- Guides the side wall of a board tray as a mandrel pushes it down through a forming cavity, 45 times a minute.
- Datum: the underside of the forming rail above it, and the cavity's middle.
- It is fixed to a flat metal cheek 104.75 mm from the middle. The board should run 98.75 mm from the middle, in line with the rail's edge.
- The cheek has M5 threads 30 and 69 mm below the rail, 72 mm to one side of the cavity's cross centre line.
- While the tray is locked, the underside of its floor rests 78 mm below the rail. The wall must be backed over its full height.
- A spring leaf ends 32 mm from that centre line, and a round bar begins at 133 mm.
- Worst load, in a jam: 700 N sideways.
- Dry, with paper dust. 160 a year.

Board sliding on bare metal would mark the tray and polish the cheek, so this is a cheap piece to replace. Acetal slides dry and doesn't mind paper dust.

The gap between cheek and board sets the thickness at 6 mm. The length is 83 mm, so the strip starts right under the rail and ends 5 mm below the resting tray's floor. The side wall therefore has no step to catch on. A width of 30 mm keeps 25 mm clear of the spring leaf. Even a jam with 700 N on one strip gives only 700/(30 x 83) = 0.28 MPa.

Two countersunk M5 screws hold it, with their heads just below the face. The section is a plain rectangle, so it is sawn from bar and drilled in a jig. It has no hand and fits any of the eight places.

CAD program (FreeCAD, mm):

```python
"""Wear strip.

y is the height above the machine's floor, where the forming rail's underside lies at 1312.
x = 0 is the strip's own middle, and z runs from the cheek to the board.
"""

import FreeCAD as App
import Part
from FreeCAD import Vector

Z = Vector(0, 0, 1)
CLEAR = {4: 4.5, 5: 5.5, 6: 6.6, 8: 9, 10: 11, 12: 13.5, 16: 17.5}
WEAR_STRIP = (30, 83, 6)
RAIL_SEAT = 1312
WEAR_SCREWS = (1282, 1243)


def box(x, y, z):
    """A block between pairs of limits; a single number is a width about zero."""
    spans = [sorted(v) if isinstance(v, (tuple, list)) else (-v / 2, v / 2) for v in (x, y, z)]
    return Part.makeBox(*(b - a for a, b in spans), Vector(*(a for a, b in spans)))


def holes(shape, d, points, way=Z, depth=None):
    """Holes from these points along way, right through if no depth is given."""
    for p in points:
        start = Vector(*p) - way * (0 if depth else 300)
        shape = shape.cut(Part.makeCylinder(d / 2, depth or 600, start, way))
    return shape


def countersunk(shape, size, points, way):
    """Seats for ISO 10642 heads."""
    shape = holes(shape, CLEAR[size], points, way)
    for p in points:
        shape = shape.cut(Part.makeCone(1.13 * size, 0, 1.13 * size, Vector(*p), way))
    return shape


strip = box(WEAR_STRIP[0], (RAIL_SEAT - WEAR_STRIP[1], RAIL_SEAT), (0, WEAR_STRIP[2]))
strip = countersunk(strip, 5, [(0, z, WEAR_STRIP[2]) for z in WEAR_SCREWS], -Z)

result = strip.removeSplitter()
Part.show(result)
```
